I need the driven pulley for a sprayer's fan: 3.4 kW at 2,400 r/min, from an engine at 3,600 r/min whose pulley has a 100 mm pitch diameter. 300 a year.

Measure rearward from the front end of the 25 mm shaft. Two A-section belts run at 10 and 25 mm. The shaft has an 8 × 7 × 28 mm key centred at 33 mm, seated 4 mm deep. Behind the pulley is a bearing: its spigot face is at 51 mm, and four bolt heads stand forward to 47.6 mm, between 35 and 54 mm radius. Another belt passes in front, so don't go more than 8 mm ahead of the shaft. A belt guard passes 90 mm above the shaft's axis, so keep the outside radius to 85 mm. The pulley must stay put axially on a shaft without a shoulder. Dusty, some petrol vapour.

The speeds ask for a 150 mm pitch diameter, which makes the rim 156 mm. At 300 a year I turn it from continuous-cast iron bar: no pattern to pay for, and iron wears well against belts. The rim runs at 19.6 m/s, modest for iron.

The two grooves are 12 mm deep with a 38 degree angle, in a rim 35 mm wide. Its front face is flush with the shaft's end, and its rear face stays 12.6 mm clear of the bolt heads. Behind it a 56 mm hub reaches back another 14 mm, inside the ring of bolt heads, and stops 2 mm short of the bearing's spigot. That gives room for an M8 set screw, which presses on the key and holds the pulley in place.

The torque is 13.5 N·m, so the key carries 1.1 kN, which is light. The body is left solid; arms would only add machining.

The part in OpenSCAD (millimetres):

```openscad
// Fan pulley. Z points forward along the shaft, whose front end is at z = -611.

$fn = 192;
eps = 0.01;

LEAD_IN = 1;  // chamfer on shaft ends and bores
KEY = [8, 7, 4];  // DIN 6885 for a 25 shaft: width, height, seat depth
KEY_TOP_PLAY = 0.3;
FAN_BORE = 25;  // UCFC 205
BELT_WIDTH = 13;
BELT_ANGLE = 38;
BELT_PITCH_IN = 3;
GROOVE_DEPTH = 12;
FAN_BELT_XS = [-621, -636];
PULLEY_EDGE = 10;
FAN_PITCH_D = 150;
PULLEY_REAR_X = FAN_BELT_XS[1] - PULLEY_EDGE;
FAN_PULLEY_HUB = [56, 14];  // diameter, length
FAN_GRUB_X = PULLEY_REAR_X - FAN_PULLEY_HUB[1] / 2;
FAN_GRUB_D = 8;

large = FAN_PITCH_D / 2 + BELT_PITCH_IN;
hub = FAN_PULLEY_HUB[0] / 2;
bore = FAN_BORE / 2;
rear = PULLEY_REAR_X - FAN_PULLEY_HUB[1];
front = FAN_BELT_XS[0] + PULLEY_EDGE;

// The slot for a parallel key in a hub, toward +X.
module keyway() {
    top = bore - KEY[2] + KEY[1] + KEY_TOP_PLAY;
    translate([0, -KEY[0] / 2])
        square([top, KEY[0]]);
}

// An A-section groove's outline, in rising z.
function v_groove(pitch_d, z) =
    let (
        top = pitch_d / 2 + BELT_PITCH_IN,
        floor_half = BELT_WIDTH / 2 - GROOVE_DEPTH * tan(BELT_ANGLE / 2)
    )
    [
        [top, z - BELT_WIDTH / 2],
        [top - GROOVE_DEPTH, z - floor_half],
        [top - GROOVE_DEPTH, z + floor_half],
        [top, z + BELT_WIDTH / 2]
    ];

difference() {
    rotate_extrude()
        polygon(concat(
            [[hub, rear], [hub, PULLEY_REAR_X], [large, PULLEY_REAR_X]],
            v_groove(FAN_PITCH_D, FAN_BELT_XS[1]),
            v_groove(FAN_PITCH_D, FAN_BELT_XS[0]),
            [
                [large, front],
                [bore + LEAD_IN, front],
                [bore, front - LEAD_IN],
                [bore, rear + LEAD_IN],
                [bore + LEAD_IN, rear]
            ]
        ));

    translate([0, 0, rear - eps])
        linear_extrude(front - rear + 2 * eps)
            keyway();

    translate([0, 0, FAN_GRUB_X])
        rotate([0, 90, 0])
            cylinder(d = FAN_GRUB_D, h = hub + 1);
}
```
